Two 2.2 mm ASA half shells meet edge to edge along the side of a drone's nose, and the glued seam needs backing from inside on the port side. With x aft and the seam at z = 0, the shells' inner faces stand about 32 mm from the centreline at x = -1110 and about 100 mm at x = -900, curving between. A plywood frame's front face is at x = -900, and a solid block fills the lower shell's half of the nose tip back to x = -1137. The lower shell is fitted first; the upper one is then lowered blind, and must find its place. Loads are light air pressure and handling. Sixty are needed a year.

A butt joint between 2.2 mm edges is weak in peel, and nothing lines the two shells up. A strip behind the seam cures both. It is 20 mm high, half on each side, so each shell gains 10 mm of lap where it had 2.2 mm of edge. It is bonded to the lower shell first; the half that stands up then guides the upper shell on.

The strip follows the shells' curve both along and across, so it is formed from ASA sheet in a hollow tool, and expands with its neighbours. At 1.5 mm it is thinner than the shells. Its outer face lies 0.16 mm inside them, for glue and for the scatter of formed walls. It runs from x = -1110 to -901, which leaves 1 mm before the frame.

CAD program (build123d, mm):

```python
"""Port nose lap strip. Bonded inside the lower skin's rim: it leads the upper skin on, and laps the seam."""

import math
from functools import cache
from build123d import *

PORT, STARBOARD = SIDES = (-1, 1)
UPPER, LOWER = FACES = (1, -1)
RIM = 0.08
POD_SKIN = 2.2
FRAME_PLY = 6
POD_FULLNESS = {UPPER: 2.7, LOWER: 3}
POD_ROWS = [
    (-1150, 5, 5, 7), (-1147, 12, 12, 18), (-1140, 19, 20, 31), (-1125, 28, 31, 48), (-1100, 39, 44, 66),
    (-1050, 58, 67, 93), (-980, 80, 92, 117), (-900, 102, 114, 137), (-800, 125, 134, 154), (-700, 144, 148, 166),
    (-600, 159, 157, 174), (-450, 175, 164, 179), (-300, 184, 167, 180), (-150, 186, 166, 180), (0, 185, 161, 180),
    (150, 175, 148, 176), (300, 150, 124, 158), (380, 130, 107, 133), (450, 108, 90, 101), (480, 98, 82, 85),
]
ROOT_ROWS = [
    (85, -640, 440, 262, 16, 0.55), (125, -610, 440, 226, 16, 0.5), (160, -548, 434, 188, 15, 0.38), (182, -478, 426, 164, 15, 0.3),
    (205, -420, 416, 142, 14, 0.23), (232, -364, 402, 121, 14, 0.16), (262, -308, 390, 104, 14, 0.1), (300, -242, 375, 88, 14, 0.05),
    (350, -180, 360, 77, 14, 0.02), (400, -146, 350, 72, 14, 0), (440, -133, 345, 70, 14, 0), (480, -129, 342, 69, 14, 0),
    (515, -127, 340, 68, 14, 0),
]
ROOT_BLEND = 25
NOSE_FRAME_X = -900
BATTERY_FRAME_X = -696
POWER_FRAME_X = -326
LAP, LAP_GAP, LAP_END_X, LAP_CORNER_X = (20, 1.5), 1, (-1110, -160), -470
LAP_BOND = {"nose": 0.16, "cheek": 0.16, "flank": 0.12, "root": 0.2}  # the formed skins' inside varies
SEAM_Y = 480
TRAILING_EDGE = 1.5  # half its thickness
AFT = (1, 0, 0)
OUT = (0, 1, 0)
IN = (0, -1, 0)


def handed(shape, side):
    """Pieces are drawn for starboard; the port piece is the mirror image."""
    return shape if side == STARBOARD else shape.mirror(Plane.XZ)


def block(x, y, z):
    """A box between two values on each axis."""
    return Solid.make_box(abs(x[1] - x[0]), abs(y[1] - y[0]), abs(z[1] - z[0]), Plane((min(x), min(y), min(z))))


def foil_height(u, thickness, camber, full, face, edge=TRAILING_EDGE):
    """Height of one face of a NACA four-digit section at the share u of its chord."""
    naca = 10 * (0.2969 * math.sqrt(u) - 0.126 * u - 0.3516 * u**2 + 0.2843 * u**3 - 0.1036 * u**4)
    return 4 * camber * u * (1 - u) + face * (thickness / 2 * (naca + 4 * full * u**3 * (1 - u)) + edge * u)


def foil(y, nose, tail, thickness, camber, full, face, steps=12):
    shares = [(k / steps) ** 2 for k in range(steps + 1)]
    return [Vector(nose + u * (tail - nose), y, foil_height(u, thickness, camber, full, face, TRAILING_EDGE + 3 * full)) for u in shares]


def arch(x, half, height, fullness, face, draft=0, steps=18):
    """Half a superellipse across x, leaning in by the draft; a fullness of 2 is an ellipse."""
    turns = [math.pi * k / steps for k in range(steps + 1)]
    reach = [(abs(math.cos(t)) ** fullness + abs(math.sin(t)) ** fullness) ** (-1 / fullness) for t in turns]
    lean = math.tan(math.radians(draft)) * height
    return [Vector(x, (half - lean * r * math.sin(t)) * r * math.cos(t), face * height * r * math.sin(t)) for t, r in zip(turns, reach)]


def heading(points, k):
    if k == 0:
        return (points[1] * 4 - points[0] * 3 - points[2]) / 2
    if k == len(points) - 1:
        return heading(points[::-1], 0) * -1
    return (points[k + 1] - points[k - 1]) / 2


def curve(points):
    ends = [heading(points, 0), heading(points, len(points) - 1)]
    return Edge.make_spline(points, ends, parameters=list(range(len(points))), scale=False)


def inset(sections, wall, face, along):
    """Flat sections moved inward by the wall, square to the surface that they span."""
    if not wall:
        return sections
    moved = []
    for k, points in enumerate(sections):
        before, after = sections[max(k - 1, 0)], sections[min(k + 1, len(sections) - 1)]
        inside = 0 < k < len(sections) - 1
        ways = [(b - p).normalized() + (p - a).normalized() if inside else b - a for a, p, b in zip(before, points, after)]
        normals = [heading(points, i).cross(way).normalized() for i, way in enumerate(ways)]
        inward = -wall * math.copysign(1, normals[len(points) // 2].Z * face)
        row = [p + n * inward for p, n in zip(points, normals)]
        level = sum(p.dot(along) for p in row) / len(row)
        row = [p + way * ((level - p.dot(along)) / way.dot(along)) for p, way in zip(row, ways)]
        if along.Y:  # a trailing edge keeps a wall too
            tip = heading(row, len(row) - 1)
            row[-1] += tip * ((points[-1].X - wall - row[-1].X) / tip.X)
        moved.append([p if abs(was.Z) > 1e-6 else Vector(p.X, p.Y, 0) for p, was in zip(row, points)])  # rims stay on the parting
    return moved


def skirted(edges, face, wall):
    """Closes one face's outline by a skirt that runs on past the parting."""
    first, last, skirt = edges[0] @ 0, edges[-1] @ 1, -face * (6 + wall)
    points = [last, Vector(last.X, last.Y, skirt), Vector(first.X, first.Y, skirt), first]
    return Wire([*edges, *(Edge.make_line(a, b) for a, b in zip(points, points[1:]))])


def half_body(sections, wall, face, along, breaks=()):
    """What lies within a skin, less the wall, lofted from break to break."""
    wires = [skirted([curve(points)], face, wall) for points in inset(sections, wall, face, Vector(along))]
    ends = [0, *breaks, len(wires) - 1]
    first, *rest = (Solid.make_loft(wires[a : b + 1], b == a + 1) for a, b in zip(ends, ends[1:]))
    return first.fuse(*rest, glue=True) if rest else first


@cache
def fuselage(face, wall=0):
    sections = [arch(x, half, height if face == UPPER else depth, POD_FULLNESS[face], face) for x, half, height, depth in POD_ROWS]
    return half_body(sections, wall, face, AFT)


@cache
def wing_root(face, wall=0):
    return half_body([foil(*row, face) for row in ROOT_ROWS], wall, face, OUT)


@cache
def pod_body(face, wall=0):
    """Fuselage and wing roots on one side of the parting, blended where they meet."""
    body = fuselage(face, wall).fuse(*(handed(wing_root(face, wall), side) for side in SIDES))
    body = (body & block((-2000, 2000), (-600, 600), (face * RIM / 2, face * 400))).solid()
    return body.fillet(ROOT_BLEND + wall, [e for e in body.edges() if e.length > 900 and face * e.center().Z > 15])


LAPS = {
    "nose": (LAP_END_X[0], NOSE_FRAME_X - LAP_GAP), "cheek": (NOSE_FRAME_X + FRAME_PLY + LAP_GAP, BATTERY_FRAME_X - LAP_GAP),
    "flank": (LAP_CORNER_X, POWER_FRAME_X - LAP_GAP), "root": (POWER_FRAME_X + FRAME_PLY + LAP_GAP, LAP_END_X[1]),
}


@cache
def lap_rims(span, width, depth, pitch=9):
    """Level curves along the pod's inside, from the lower edge of a strip on the seam to its upper."""
    (front, rear), steps = span, round((span[1] - span[0]) / pitch)

    def rim(z):
        body = pod_body(UPPER if z > 0 else LOWER, POD_SKIN + depth)
        return curve([body.find_intersection_points(Axis((front + (rear - front) * k / steps, SEAM_Y, z), IN))[0][0] for k in range(steps + 1)])

    return [rim(width * (k / 5 - 0.5)) for k in range(6)]


bay = "nose"
side = PORT

rims = zip(*(lap_rims(LAPS[bay], LAP[0], LAP_BOND[bay] + depth) for depth in (0, LAP[1])))
with BuildPart() as strip:
    loft([Face(Wire([outer, Edge.make_line(outer @ 1, inner @ 1), inner, Edge.make_line(inner @ 0, outer @ 0)])) for outer, inner in rims])

result = handed(strip.part, side)
```
